A robotic hand needs a frame, 2,000 a year, that carries four finger drives on its wrist flange and takes 80 N toward the back at x = 6, z = 171.5. From the wrist axis on the flange's top (x to the thumb, y to the palm, z up), M3 screws rise at (±6, −14.2) and (±15, −4.5) and a 2 mm dowel at (0, −14.2). The 15 mm wide drives bear on the plane y = −11, with centrelines through x = 27, 6, −15, −36 at z = 94.5, splayed 2, 0, −4, −6°, each on two M2 screws: 5.25 mm to −x, 31.5 mm below that point, and 5.25 mm to +x, 39 mm below; their 10 mm motors hang from z = 45 to 13. The leads of the two middle motors leave toward the back at x = 6 and −9.4, z = 14.5, and must pass through the frame to the board. So must the lead of the motor in the thumb, which arrives in front at x = 13.5, z = 18, and the wrist's cable, which crosses at x = 8.1, z = 23. From 26 mm below the drives' points upward, finger seats as wide as the drives lie behind them, from y = −11 to −14. In front, the thumb's drive starts at y = −0.8, with a screw ear of 3.9 mm radius round (6.5, −4.3). At (x, z), M2 screws hold a finger plate at (−24, 75), (16.1, 75) and a rear circuit board at (±26.5, 51.5), (−1.5, 56), and pass to the covers at (−22.6, 62), (15.9, 62), (−2, 19).

Bending governs: 80 N acts 156 mm above the narrow part of the frame, which makes 12.5 N·m. I mill it from 7075-T6, with a 3 mm plate behind the drives.

Two windows pass these three leads and the wrist's cable, lighten the plate and leave 19.8 mm of width. Alone, that section would reach 12,500 / 29.7 = 420 MPa. Two ribs, 3 mm wide and 9.8 mm high, bring the nominal stress to about 60 MPa. They lean as they rise, to pass between the splayed drives.

The foot spreads the moment over both rows of flange screws: a heel behind, 6.5 mm thick with the plate, takes one row and the dowel, and a toe under each rib takes the other. It is 9.5 mm high, for threads 7 mm deep.

The drives' screws enter from behind, with countersunk heads flush in the plate. Three bosses hold the board 1.5 mm off the plate's back, clear of those heads.

The part in CadQuery (millimetres):

```python
"""Palm frame. Here z = 0 lies 20 mm below the flange's top, which is at DECK_Z."""

import math
import cadquery as cq

DECK_Z = 20
COVER_SCREWS = ((-22.6, 82), (15.9, 82), (-2, 39))  # x, z
FRAME_Y, FRAME_T = -11, 3
FRAME_OUTLINE = ((-18.5, DECK_Z, 0), (18.5, DECK_Z, 0), (21, 30, 0), (21, 48, 4), (31, 56, 0), (34.5, 75, 0), (34.5, 87, 0), (18.1, 87, 1.5), (18.1, 99, 0), (14.1, 99, 0),
                 (14.1, 87, 1.5), (-21.6, 87, 1.5), (-21.7, 99, 0), (-26.4, 99, 0), (-25.5, 87, 1.5), (-41, 86, 0), (-40.5, 78, 0), (-33, 56, 0), (-23, 48, 4), (-21, 30, 0))  # x, z, inside radius
FRAME_WINDOWS = ((-16, -6, 33, 60), (2, 14.2, 33, 60))  # x0, x1, z0, z1
RIBS, RIB_W, RIB_H, RIB_TOP = ((-17, -22.2), (17, 15.4)), 3, 9.8, 78  # x at foot and top: they rise between the drives
HEEL, TOE_W, FOOT_H = (20, 6.5), 7, 9.5  # the foot: a heel behind the plate, and a toe under each rib
HEEL_SCREWS, TOE_SCREWS, FOOT_THREAD = ((-6, -14.2), (6, -14.2)), ((-15, -4.5), (15, -4.5)), 7
FOOT_DOWEL_AT, FOOT_DOWEL = (0, -14.2), 4.5
PLATE_SCREWS = ((-24, 95), (16.1, 95))
BOARD_Z = 52
BOARD_BOSS_R = 2.2
BOARD_BOSS_T = 4.5
BOARD_SCREWS = ((-26.5, 19.5), (26.5, 19.5), (-1.5, 24))
KNUCKLE_Z = 114.5
FINGERS = {"index": (27, 2, 29, 47, 29, 78), "middle": (6, 0, 36, 47, 36, 78), "ring": (-15, -4, 29, 47, 29, 75), "little": (-36, -6, 25, 33, 25, 76)}
DRIVE_FOOT = 7
GUIDE_L = 31.5
DRIVE_TOP = -11
DRIVE_SCREWS = ((-5.25, 18), (5.25, 10.5))
PIN_D = 2
RUN = 0.03
LEAD_IN = 0.3


def polar(radius, degrees, centre=(0, 0)):
    return centre[0] + radius * math.cos(math.radians(degrees)), centre[1] + radius * math.sin(math.radians(degrees))


def tangent_point(start, centre, radius, side):
    """Where a line from start touches a circle; side is 1 or -1."""
    way = math.atan2(start[1] - centre[1], start[0] - centre[0]) + side * math.acos(radius / math.dist(start, centre))
    return polar(radius, math.degrees(way), centre)


KNUCKLES = {name: cq.Location((size[0], FRAME_Y, KNUCKLE_Z), (0, size[1], 0)) for name, size in FINGERS.items()}
DRIVE_Z = DRIVE_TOP - GUIDE_L - DRIVE_FOOT
HOUSING_SCREWS = [(knuckle * cq.Location((x, 0, DRIVE_Z + z))).toTuple()[0][::2] for knuckle in KNUCKLES.values() for x, z in DRIVE_SCREWS]

front = cq.Workplane("XZ", origin=(0, FRAME_Y, 0))  # looks to the back of the hand; its points are (x, z)
deck = cq.Workplane("XY", origin=(0, 0, DECK_Z))


def frame_plate():
    plate = front.polyline([corner[:2] for corner in FRAME_OUTLINE]).close().extrude(FRAME_T)
    for x, z, radius in FRAME_OUTLINE:
        if radius:
            corner = cq.selectors.NearestToPointSelector((x, FRAME_Y - FRAME_T / 2, z))
            plate = plate.edges("|Y").edges(corner).fillet(radius)
    for x0, x1, z0, z1 in FRAME_WINDOWS:
        window = front.moveTo((x0 + x1) / 2, (z0 + z1) / 2).rect(x1 - x0, z1 - z0).extrude(FRAME_T)
        plate = plate.cut(window.edges("|Y").fillet(2))
    return plate


def rib(k):
    """A rib with its toe."""
    (foot, top), x = RIBS[k], TOE_SCREWS[k][0]
    left, right = (foot - RIB_W / 2, DECK_Z + FOOT_H), (foot + RIB_W / 2, DECK_Z + FOOT_H)
    centre, radius = (top, RIB_TOP), RIB_W / 2
    toe = front.moveTo(x, DECK_Z + FOOT_H / 2).rect(TOE_W, FOOT_H).extrude(-RIB_H)
    return (
        front.moveTo(*left)
        .lineTo(*right)
        .lineTo(*tangent_point(right, centre, radius, 1))
        .threePointArc((top, RIB_TOP + radius), tangent_point(left, centre, radius, -1))
        .close()
        .extrude(-RIB_H)
        .union(toe)
        .edges("|Y")
        .edges(cq.selectors.NearestToPointSelector((x, FRAME_Y + RIB_H / 2, DECK_Z + FOOT_H)))
        .fillet(3.5)
    )


board_screws = [(x, BOARD_Z + z) for x, z in BOARD_SCREWS]

frame = frame_plate()
for k in range(len(RIBS)):
    frame = frame.union(rib(k))
frame = frame.union(deck.center(0, FRAME_Y - HEEL[1] / 2).rect(*HEEL).extrude(FOOT_H))
frame = frame.union(front.pushPoints(board_screws).circle(BOARD_BOSS_R).extrude(BOARD_BOSS_T))

frame = (
    frame.copyWorkplane(front.workplane(offset=FRAME_T))
    .pushPoints([*HOUSING_SCREWS, *PLATE_SCREWS])
    .cskHole(2.2, 3.8, 90, depth=FRAME_T)
)
boss_top = front.workplane(offset=BOARD_BOSS_T)
frame = frame.copyWorkplane(boss_top).pushPoints(COVER_SCREWS).hole(2.4)
frame = frame.copyWorkplane(boss_top).pushPoints(board_screws).hole(2)

frame = (
    frame.cut(deck.pushPoints([*HEEL_SCREWS, *TOE_SCREWS]).circle(1.5).extrude(FOOT_THREAD))
    .cut(deck.pushPoints([FOOT_DOWEL_AT]).circle((PIN_D + RUN) / 2).extrude(FOOT_DOWEL))
    .cut(cq.Workplane(obj=cq.Solid.makeCone(PIN_D / 2 + LEAD_IN, PIN_D / 2, LEAD_IN, cq.Vector(*FOOT_DOWEL_AT, DECK_Z))))
)

result = frame
```
